- Joins a robot's forearm tube to its elbow casting.
- Measure from the casting's end face, z = 0, with +z along the tube.
- Casting: bore Ø76, 11.5 mm deep. Eight M4 × 10 countersunk screws come in radially at z = −5, first at 22.5°; their tips reach a radius of 31.25 mm. A notch at 0° takes a 3 mm index pin.
- A rubber ring covers the screws on Ø83, as far as z = 1.5, where its lip needs a smooth face out to Ø86.
- Tube: Ø75 outside, Ø66.7 inside, end at z = 4, bonded. A 2 mm dowel, 35.6 mm from the axis at 180°, sets its angle.
- Leads run through the middle.
- Bending overload 160 N m. IP54, visible surface.
- 4,000 a year.

The flange is a spigot on one side and a socket on the other, all round, so it is turned from 6061-T6 and then drilled.

The spigot is Ø75.9 and 10.5 mm long. Its Ø62 bore leaves 7 mm of wall: the M4 screws get 6.7 mm of thread, and their tips stay 0.25 mm inside the wall, away from the leads. At 160 N m the worst screw carries about 2 × 160 / (8 × 0.04) = 1,000 N in shear.

The tube sits 14 mm deep in a Ø75.08 socket, with 0.04 mm of adhesive all round. Bending pulls on the bond with 160,000 / (π × 37.5²) = 36 N per mm of edge, or 2.6 MPa over that depth.

Outside, the flange flares from the tube up to Ø86 and ends in the flat face that the rubber lip needs. Toward the tube it thins to 0.9 mm, so the step there is small.

The part in OpenSCAD (millimetres):

```openscad
// Forearm flange.

$fn = 192;

SEAM_FIT = 0.04;
GLUE = 0.04;
DOWEL_PRESS = 0.01;
LEAD_IN = 0.4;
PITCH = 0.7;  // M4
DRILL_POINT = 118;
INDEX_PIN = 3;
INDEX_PIN_LENGTH = 8;

// Medium
r = 43;
gap = 1.5;
band = 10.5;
ring_t = 1.5;
bore = 38;
screw = 4;
seam_screws = 8;
seam_screw = 10;
seam_row = 5;

FOREARM_TUBE_R = 37.5;
TUBE_PIN = 2;
TUBE_PIN_DEPTH = 4;
FOREARM_PIN_ROW = 35.6;
FLARE = 18;
TUBE_SEAT = 4;  // tubes and flared ends are bonded pieces

tube_r = FOREARM_TUBE_R;
pin_row = FOREARM_PIN_ROW;
lip = 4;
waist = 10;
inside = min(bore - 7, tube_r - 5);
index_depth = INDEX_PIN_LENGTH - (r - ring_t - bore) + 0.5;

function lean(height, angle) = height * tan(angle);
function xy(c) = [c[0], c[1]];
function unit(v) = v / norm(v);
function turn(v, a) = [v[0] * cos(a) - v[1] * sin(a), v[0] * sin(a) + v[1] * cos(a)];

// The arc at corner p, between the directions u and v of its two edges.
function rounded(p, u, v, size) =
    let (
        half = acos(u * v) / 2,
        centre = p + unit(u + v) * size / sin(half),
        first = p + u * size / tan(half) - centre,
        last = p + v * size / tan(half) - centre,
        sweep = sign(cross(first, last)) * (180 - 2 * half),
        n = ceil($fn * abs(sweep) / 360)
    )
    [for (k = [0 : n]) centre + turn(first, sweep * k / n)];

function shaped(p, u, v, size) =
    size > 0 ? rounded(p, u, v, size) : [p - size * u, p - size * v];

// A polygon's points. A corner's third number rounds it, or chamfers it if negative.
function outline(corners) =
    let (n = len(corners))
    [for (i = [0 : n - 1])
        let (
            c = corners[i],
            p = xy(c),
            u = unit(xy(corners[(i + n - 1) % n]) - p),
            v = unit(xy(corners[(i + 1) % n]) - p)
        )
        each (len(c) > 2 ? shaped(p, u, v, c[2]) : [p])];

function spaced(count, phase = 0) = [for (k = [0 : count - 1]) phase + 360 * k / count];

// Places on a cylinder, looking outward.
module radial(r, z, angles) {
    for (a = angles)
        rotate([0, 0, a]) translate([r, 0, z]) rotate([0, 90, 0]) children();
}

// What a hole takes away: steps of [diameter, depth] down from z = 0, with a drill point.
module hole(steps, above = 0.3) {
    end = steps[len(steps) - 1];
    rotate_extrude()
        polygon([
            [0, above],
            for (i = [0 : len(steps) - 1])
                each [
                    [steps[i][0] / 2, i == 0 ? above : -steps[i - 1][1]],
                    [steps[i][0] / 2, -steps[i][1]]
                ],
            [0, -end[1] - lean(end[0] / 2, 90 - DRILL_POINT / 2)]
        ]);
}

module tapped(d, depth) {
    hole([[d, depth], [d - PITCH, depth + 2 * PITCH]]);
}

module reamed(d, depth) {
    hole([[d, depth], [round((d - 0.2) * 10) / 10, depth + 0.6]]);
}

// The reamer for a dowel that is pressed in.
function tight(d) = d - 2 * DOWEL_PRESS;

// Radial threads and the seat of the index pin.
module spigot_holes() {
    radial(bore, -seam_row, spaced(seam_screws, 180 / seam_screws))
        tapped(screw, seam_screw - 1.5);
    radial(bore, -seam_row, [0])
        reamed(tight(INDEX_PIN), index_depth);
}

spigot_corners = [
    [inside, -band, -LEAD_IN],
    [bore - SEAM_FIT, -band, -0.6],
    [bore - SEAM_FIT, 0],
    [r - ring_t, 0],
    [r - ring_t, gap],
    [r, gap]
];

flange_corners = concat(spigot_corners, [
    [r, lip, 3],
    [tube_r + 2, waist, 6],
    [tube_r + 0.9, FLARE, -0.3],
    [tube_r + GLUE, FLARE, -0.3],
    [tube_r + GLUE, TUBE_SEAT],
    [inside, TUBE_SEAT]
]);

difference() {
    rotate_extrude() polygon(outline(flange_corners));
    spigot_holes();
    translate([-pin_row, 0, TUBE_SEAT]) reamed(tight(TUBE_PIN), TUBE_PIN_DEPTH);
}
```
